An inductive switch has to see whether a gripper jaw is at one end of its 3 mm stroke. Design the target that rides in the jaw.

The jaw has a pocket 9 mm wide and 5 mm deep, open on top and at its outer end. Measure x outward from the pocket's inner wall. The switch has an 8 mm face. With the jaw closed, its axis is at x = 8.5 mm; the face is 0.8 mm above the pocket's rim. In one jaw the target must be seen closed and lost when open; in the other, the reverse. The same piece should serve both.

The wall has an M2 thread, 1.85 mm to one side of the middle and 2.6 mm above the pocket's floor. The user must be able to set the target along x from outside and lock it there. Light shocks only. 6,000 a year.

The switch needs a steel target, and the stroke is short against its 8 mm face. A target as long as the face would still cover most of it after 3 mm. I make it 3.5 mm long, so it covers most of one half of the face at one end of the stroke and is almost clear at the other. Set with its inner face at x = 9, it reports closed; at x = 1.5, it reports open.

The section is 8.9 x 5 mm, a sliding fit in the pocket's width that also stops it turning.

Two screws set it, both reached from the open end. An M2 cap screw passes a 2.2 mm hole, with its head in a counterbore 2 mm deep, and draws the cam inward. An M2.5 set screw, threaded through the cam 3.7 mm beside it, pushes against the wall. Tightened against each other, they lock it.

It is milled from 11SMnPb30, which drills and taps cleanly, and nickel-plated against rust.

CAD program (OpenSCAD, mm):

```openscad
// Switch cam. Its inner face lies at z = 0 and z runs outward, the way of the brief's x; x here is the cam's height.

$fn = 96;
eps = 0.01;

CAM_LENGTH = 3.5;
CAM_WIDTH = 8.9;
CAM_HEIGHT = 5;
CAM_R = 1.5;
CAM_SCREW_Y = 1.85;
CAM_HOLE_D = 2.2;
CAM_COUNTERBORE_D = 4;
CAM_COUNTERBORE_DEPTH = 2;
CAM_SET_SCREW_D = 2.5;  // ISO 4026

module rounded_rectangle(x, y, r) {
    offset(r = r)
        square([x - 2 * r, y - 2 * r], center = true);
}

module cam() {
    difference() {
        linear_extrude(height = CAM_LENGTH)
            rounded_rectangle(CAM_HEIGHT, CAM_WIDTH, CAM_R);

        translate([0, -CAM_SCREW_Y, 0]) {
            translate([0, 0, -eps])
                cylinder(d = CAM_HOLE_D, h = CAM_LENGTH + 2 * eps);
            translate([0, 0, CAM_LENGTH - CAM_COUNTERBORE_DEPTH])
                cylinder(d = CAM_COUNTERBORE_D, h = CAM_COUNTERBORE_DEPTH + eps);
        }

        translate([0, CAM_SCREW_Y, -eps])
            cylinder(d = CAM_SET_SCREW_D, h = CAM_LENGTH + 2 * eps);
    }
}

cam();
```
